Half a turn of a small gearmotor must raise a mop roller at least 10 mm off the floor. The roller hangs in a frame 70 mm from its pivot; 24 mm from that pivot, a level edge of the frame's 2 mm stainless plate passes over the motor's shaft, 6.8 mm above its axis when the roller is down. There the edge must be free to sink another 1.8 mm, and at the top it bears with about 40 N. The shaft is 4 mm with a 0.5 mm flat and stands out 7 mm; nothing may reach more than 12 mm from its axis. It runs wet and ungreased, 1,000 a year.

Ten millimetres at the roller is 10 x 24 / 70 = 3.4 mm at the edge. A round disc on an off-centre bore does this, and needs no cam profile to be cut.

The disc is 16 mm across with its bore 3.1 mm off centre. Turned down, its top lies 4.9 mm above the shaft, which leaves 1.9 mm for the frame to sink. Turned up, it reaches 11.1 mm: a lift of 4.3 mm at the edge and about 12 mm at the roller. The torque is largest about halfway up: 40 N x 3.1 mm = 0.12 N m for the lift, and at a friction coefficient of 0.25 another 0.25 x 40 N x 8 mm = 0.08 N m for the rub on the rim, about 0.2 N m in all.

Acetal slides on stainless without grease and ignores water. The part is a 6 mm slice sawn from rod, so it needs no mould. An M3 set screw bears on the shaft's flat. It enters at right angles to the throw, so the edge rests on whole rim at the top of the lift.

CAD program (build123d, mm):

```python
"""Lift cam. An eccentric; a set screw holds it on the flat of the motor's shaft."""

import math
from build123d import *

CUT = Mode.SUBTRACT
CAM_D = 16
CAM_T = 6
CAM_SCREW_Z = 3.5
CAM_BORE = 4.1
THROW = 3.1


def bosses(spots, d, z0, z1, plane=Plane.XY, mode=Mode.ADD, draft=0):
    """Round bosses of diameter d at z0; with draft they narrow toward z1."""
    length, flip = abs(z1 - z0), Rot(180 * (z1 < z0), 0, 0)
    with Locations(*[plane.location * Pos(x, y, (z0 + z1) / 2) * flip for x, y in spots]):
        if draft:
            Cone(d / 2, d / 2 - length * math.tan(math.radians(draft)), length, mode=mode)
        else:
            Cylinder(d / 2, length, mode=mode)


def holes(spots, d, z0, z1, plane=Plane.XY, draft=0):
    bosses(spots, d, z0, z1, plane, CUT, draft)


SIDE = Plane.YZ  # y, z; its normal is +x
CENTRE = [(0, 0)]

with BuildPart() as cam:
    bosses([(0, -THROW)], CAM_D, 0, CAM_T)
    holes(CENTRE, CAM_BORE, 0, CAM_T)
    holes([(0, CAM_SCREW_Z)], 3, 0, CAM_D, SIDE)

result = cam.part
```
